This spring opens an inside caliper by squeezing the heads of its two legs together above their pivot. It also holds the joint together, since there is no pin.

- The legs are 2.8 mm thick. Each has a notch in its outer edge with a round root of 1 mm radius, 9.28 mm out from the pivot and 2.75 mm above it when the legs are parallel.
- As the legs swing 18° outward, the roots come 2.7 mm closer together and rise 3 mm. The spring must rock in them.
- Force: at least 25 N at full opening, and no permanent set when shut.
- The legs' heads reach about 14 mm above the pivot at full opening; pass over them. Stay within 35 mm above the pivot.
- The legs rock on a spool at the pivot. Its flanges, 12 mm in diameter, lie over both faces of the legs; stay clear of them.
- The spring must not flop sideways off the legs.
- Some 20 small squeezes a day, in oil and swarf.
- Yearly need: 20,000.

Passing over the heads while pressing on both sides calls for a C. It is blanked from annealed spring steel strip, curled over a mandrel, hardened, tempered and blackened; plating could embrittle it.

The band is 1.2 mm thick and 31 mm across. Its width falls from 15.5 mm at the crown, where bending is greatest, to about 9 mm at the ends. Each end is forked with a 2.9 mm slot: the root presses in the notch, and the 3 mm prongs straddle the leg and keep the bow upright.

Formed 3.9 mm narrower than it sits, it gives an estimated 93 N shut and 29 N open. The crown has a 3 mm hole. The section beside it carries 93 × 23.65 / (12.5 × 1.2² / 6) = 730 MPa, and the hole's edge an estimated 1320 MPa against a yield near 1500. That edge limits the preload.

The model, in FreeCAD:

```python
"""Bow spring. The band lies round the z axis, its crown toward +y; its straight ends straddle the legs.
The z axis is 13 mm above the pivot when the legs are parallel."""

from math import cos, radians, sin

import FreeCAD as App
import Part
from FreeCAD import Vector

LEG_T = 2.8
BOW_R = 14
BOW_T = 1.2
CROWN_L = 3
BOW_W, BOW_END_W = 15.5, 9
BOW_ANGLE, NECK_L = 137, 1.3  # each side is curled so far, then runs straight to the root of the fork
FORK_W, FORK_R, PRONG_L, PRONG_R = LEG_T + 0.1, 0.15, 3, 1
CROWN_HOLE = 3
BOW_MID = BOW_R - BOW_T / 2
CURL = radians(BOW_ANGLE)


def bow_width(y):
    """The band narrows evenly from its crown down to its ends; y is measured from its centre."""
    end = BOW_MID * cos(CURL) - (NECK_L + PRONG_L) * sin(CURL)
    return BOW_END_W + (BOW_W - BOW_END_W) * (y - end) / (BOW_R - end)


def bow_point(r, angle, run=0):
    """The point at radius r, curled by angle from the crown, then straight on by run."""
    return Vector(
        CROWN_L / 2 + r * sin(angle) + run * cos(angle),
        r * cos(angle) - run * sin(angle),
        0,
    )


inner_r = BOW_R - BOW_T
straight = NECK_L + PRONG_L
low = bow_width(-BOW_R) / 2

taper = Part.Face(
    Part.makePolygon(
        [
            Vector(0, -BOW_R, -low),
            Vector(0, BOW_R, -BOW_W / 2),
            Vector(0, BOW_R, BOW_W / 2),
            Vector(0, -BOW_R, low),
            Vector(0, -BOW_R, -low),
        ]
    )
).extrude(Vector(2 * BOW_R, 0, 0))

# the fork's slot is centred on the end of the band
fork = Part.makeBox(2 * PRONG_L, 2 * BOW_T, FORK_W, Vector(-PRONG_L, -BOW_T, -FORK_W / 2))
fork = fork.makeFillet(FORK_R, [e for e in fork.Edges if e.BoundBox.YLength > BOW_T])
fork.Placement = App.Placement(
    bow_point(BOW_MID, CURL, straight),
    App.Rotation(Vector(0, 0, 1), -BOW_ANGLE),
)

outer_arc = Part.Arc(bow_point(BOW_R, 0), bow_point(BOW_R, CURL / 2), bow_point(BOW_R, CURL))
inner_arc = Part.Arc(bow_point(inner_r, CURL), bow_point(inner_r, CURL / 2), bow_point(inner_r, 0))
profile = Part.Wire(
    [
        Part.makeLine(Vector(0, BOW_R, 0), bow_point(BOW_R, 0)),
        outer_arc.toShape(),
        Part.makeLine(bow_point(BOW_R, CURL), bow_point(BOW_R, CURL, straight)),
        Part.makeLine(bow_point(BOW_R, CURL, straight), bow_point(inner_r, CURL, straight)),
        Part.makeLine(bow_point(inner_r, CURL, straight), bow_point(inner_r, CURL)),
        inner_arc.toShape(),
        Part.makeLine(bow_point(inner_r, 0), Vector(0, inner_r, 0)),
        Part.makeLine(Vector(0, inner_r, 0), Vector(0, BOW_R, 0)),
    ]
)
profile.translate(Vector(0, 0, -BOW_W))

half = Part.Face(profile).extrude(Vector(0, 0, 2 * BOW_W)).common(taper)
end_face = min(half.Faces, key=lambda f: f.CenterOfMass.y)
half = half.makeFillet(PRONG_R, [e for e in end_face.Edges if e.Length < 2 * BOW_T])
half = half.cut(fork)
bow = half.fuse(half.mirror(Vector(0, 0, 0), Vector(1, 0, 0))).removeSplitter()

# the hole is as wide as the flat of the crown, so its seam is turned away from the flat's edges
crown_hole = Part.makeCylinder(
    CROWN_HOLE / 2, 2 * BOW_T, Vector(0, BOW_R - 2 * BOW_T, 0), Vector(0, 1, 0)
)
crown_hole.rotate(Vector(0, 0, 0), Vector(0, 1, 0), 90)

result = bow.cut(crown_hole)
Part.show(result)
```
